This part is the top of a quadcopter's hub: it ties the arms together and carries the flight controller. The datum is the hub's centre, with x and y along the arms.

- Four 12 mm square tubes lie under it from 38 mm outward, each held by vertical M3 screws at 44 and 58 mm.
- The flight controller has M3 holes on a 45 mm square. It must mount square to the arms or turned by 45°.
- Four 5 mm posts stand on it at (40.3, 14.8), (14.8, 40.3) and the points opposite, held by M3 screws from below.
- Wires pass up through the middle.
- Speed controllers lie on the arms from 63 mm outward.
- Each arm brings 6 N upward from 165 mm out.
- Circuit boards sit close above it.
- 2,000 are needed yearly.

Solder joints sit just above this plate, so it is FR4 without copper, 1.6 mm thick and routed.

The two controller positions need two 45 mm squares, 45° apart. Together they make eight 3.2 mm holes, evenly spaced at 31.8 mm radius. A nut under one reaches 35 mm, still 3 mm short of the tube.

For wires there is a 21 mm centre hole and eight openings between 13 and 25 mm radius. The 5 mm spokes between them point at the controller's holes, so each hole has solid plate behind it.

Outside, the plate is a square of 90 mm across the flats. That puts the post holes' centres 6 mm from an edge. Lugs run out to 61.5 mm along the tubes, past both screws and short of the speed controllers. They narrow from 22 to 17 mm but stay wider than the tube, so the screws press on its side walls.

The model, in FreeCAD:

```python
"""Upper plate."""

import math
import FreeCAD as App
import Part
from FreeCAD import Vector

ARM_ANGLES = (0, 90, 180, 270)  # right, back, left, front
DECK_ANGLE = 45
SHEET = 1.6
CORNER_R = 1.2  # the least inside radius of a routed plate
M3_HOLE = 3.2
ROOT_SCREWS = (44, 58)
HUB_FLATS = 90
HUB_SHOULDER = 49  # where the flats end and a lug begins
LUG_END, LUG_ROOT_W, LUG_TIP_W = 61.5, 22, 17
HUB_EYE = 21
PETALS, PETAL_IN, PETAL_OUT, PETAL_SPOKE, PETAL_R = 8, 13, 25, 5, 1.5
BOARD_SQUARE = 45  # flight controller face: 45 x 45 mm, M3, in plus and in X position
POST_PITCH = (78, 36)


def polar(radius, angle):
    return radius * math.cos(math.radians(angle)), radius * math.sin(math.radians(angle))


def turned(x, y, angle):
    return polar(math.hypot(x, y), math.degrees(math.atan2(y, x)) + angle)


DECK_POSTS = [(i * POST_PITCH[0] / 2, j * POST_PITCH[1] / 2) for i in (1, -1) for j in (1, -1)]
POSTS = [turned(x, y, DECK_ANGLE) for x, y in DECK_POSTS]
ROOTS = [polar(r, a) for a in ARM_ANGLES for r in ROOT_SCREWS]


def rounded_prism(wire, radius):
    """The profile as thick as the sheet, with all its corners rounded."""
    prism = Part.Face(wire).extrude(Vector(0, 0, SHEET))
    corners = [e for e in prism.Edges if e.BoundBox.ZLength > SHEET / 2]
    return prism.makeFillet(radius, corners)


def hole(x, y, diameter):
    return Part.makeCylinder(diameter / 2, SHEET, Vector(x, y, 0))


def hub_outline():
    """A square with a tapered lug at each corner, and the holes for the arms' screws and the posts."""
    flat_end = HUB_FLATS / math.sqrt(2) - HUB_SHOULDER
    half = [(HUB_SHOULDER, flat_end), (HUB_SHOULDER, LUG_ROOT_W / 2), (LUG_END, LUG_TIP_W / 2)]
    lug = [(x, -y) for x, y in half] + half[::-1]
    points = [Vector(*turned(x, y, a), 0) for a in ARM_ANGLES for x, y in lug]
    outline = rounded_prism(Part.makePolygon(points + points[:1]), CORNER_R)
    return outline.cut([hole(x, y, M3_HOLE) for x, y in ROOTS + POSTS])


def petal():
    # half the angle that the opening spans at its inner and outer radius
    a_in, a_out = [
        180 / PETALS - math.degrees(math.asin(PETAL_SPOKE / 2 / r)) for r in (PETAL_IN, PETAL_OUT)
    ]
    in_low, in_high = [Vector(*polar(PETAL_IN, a), 0) for a in (-a_in, a_in)]
    out_low, out_high = [Vector(*polar(PETAL_OUT, a), 0) for a in (-a_out, a_out)]
    wire = Part.Wire([
        Part.LineSegment(in_low, out_low).toShape(),
        Part.Arc(out_low, Vector(PETAL_OUT, 0, 0), out_high).toShape(),
        Part.LineSegment(out_high, in_high).toShape(),
        Part.Arc(in_high, Vector(PETAL_IN, 0, 0), in_low).toShape(),
    ])
    return rounded_prism(wire, PETAL_R)


outline, opening = hub_outline(), petal()
cutters = [hole(0, 0, HUB_EYE)]
for i in range(PETALS):
    cutters.append(opening.rotated(Vector(0, 0, 0), Vector(0, 0, 1), (i + 0.5) * 360 / PETALS))
for i in range(8):
    cutters.append(hole(*polar(BOARD_SQUARE / math.sqrt(2), i * 45), M3_HOLE))
plate = outline.cut(cutters)

result = plate
Part.show(result)
```
